A 22 kg battery, 380 mm long, 180 mm wide and 190 mm high, lies on two foam strips, each 170 × 35 mm, on a vehicle's base plate and must be held down by two of these parts. The foam is 6 mm thick and should be squeezed to 4 mm. Each part crosses the battery's width, over M6 threads in the base that lie 104 mm to either side of the battery's centre line. On top, terminals leave a lane 63 mm wide. The battery's long edges are rounded to 4 mm. It must stay put under a jolt of 1 g upward. The battery is changed in service, from above. Dry indoor use; 400 a year.

A strap over the top with a foot on each side can be undone from above with two screws. I bend it from flat bar, 35 × 2 mm, since a strip of one width needs no outline cut. Then it is drilled and zinc plated. At 35 mm it lies in the 63 mm lane with room on both sides.

Inside it is 194 mm high: the battery's 190 mm plus 4 mm of foam. When the feet are screwed flat the foam is squeezed by exactly 2 mm, so the preload does not depend on the fitter. It is 180.6 mm wide inside, 0.3 mm clear on each side. The 3 mm bend radius is smaller than the battery's 4 mm edge, so the strap lies flat on top.

At 1 g each of the four feet holds 54 N. The screw is 12.7 mm from the upright, which gives 0.69 N m and 29 MPa. The push of the squeezed foam comes on top of this. Mild steel yields at 140 MPa or more, which a foot reaches at 257 N, so the foam may add up to 203 N a foot, or 812 N in all. On its two strips that is 0.068 MPa: the foam must be one that takes less than this to squeeze by a third. It must also take more than 0.018 MPa, which is the battery's own 216 N on the strips, or the battery sinks below 4 mm and the strap is loose.

CAD program (CadQuery, mm):

```python
"""Battery strap."""

import cadquery as cq

BATTERY = (380, 180, 190)
STRAP_T = 2
STRAP_SCREW = 14
MAT_SQUEEZED = 4
STRAP_W, STRAP_R, STRAP_SPAN, STRAP_END = 35, 3, BATTERY[1] + 0.6, BATTERY[1] / 2 + STRAP_SCREW + 10
CLEAR = {3: 3.4, 4: 4.5, 5: 5.5, 6: 6.6, 8: 9, 10: 11}


def hat(span, height, foot, t, r, width):
    """A hat section standing on z = 0: inside span and height, feet out to +-foot."""
    inner = [(-foot, 0), (-span / 2, 0), (-span / 2, height), (span / 2, height), (span / 2, 0), (foot, 0)]
    outer = [
        (foot, t),
        (span / 2 + t, t),
        (span / 2 + t, height + t),
        (-span / 2 - t, height + t),
        (-span / 2 - t, t),
        (-foot, t),
    ]

    def bends(*levels):
        """Picks the bend edges at the given heights, leaving out the ends of the feet."""
        return lambda e: abs(e.Center().y) < foot - 1 and any(abs(e.Center().z - z) < 0.01 for z in levels)

    return (
        cq.Workplane("YZ")
        .polyline(inner + outer)
        .close()
        .extrude(width / 2, both=True)
        .edges("|X")
        .filter(bends(t, height))
        .fillet(r)
        .edges("|X")
        .filter(bends(0, height + t))
        .fillet(r + t)
    )


strap = (
    hat(STRAP_SPAN, BATTERY[2] + MAT_SQUEEZED, STRAP_END, STRAP_T, STRAP_R, STRAP_W)
    .copyWorkplane(cq.Workplane("XY"))
    .pushPoints([(0, s * (BATTERY[1] / 2 + STRAP_SCREW)) for s in (-1, 1)])
    .circle(CLEAR[6] / 2)
    .cutBlind(STRAP_T)
)

result = strap
```
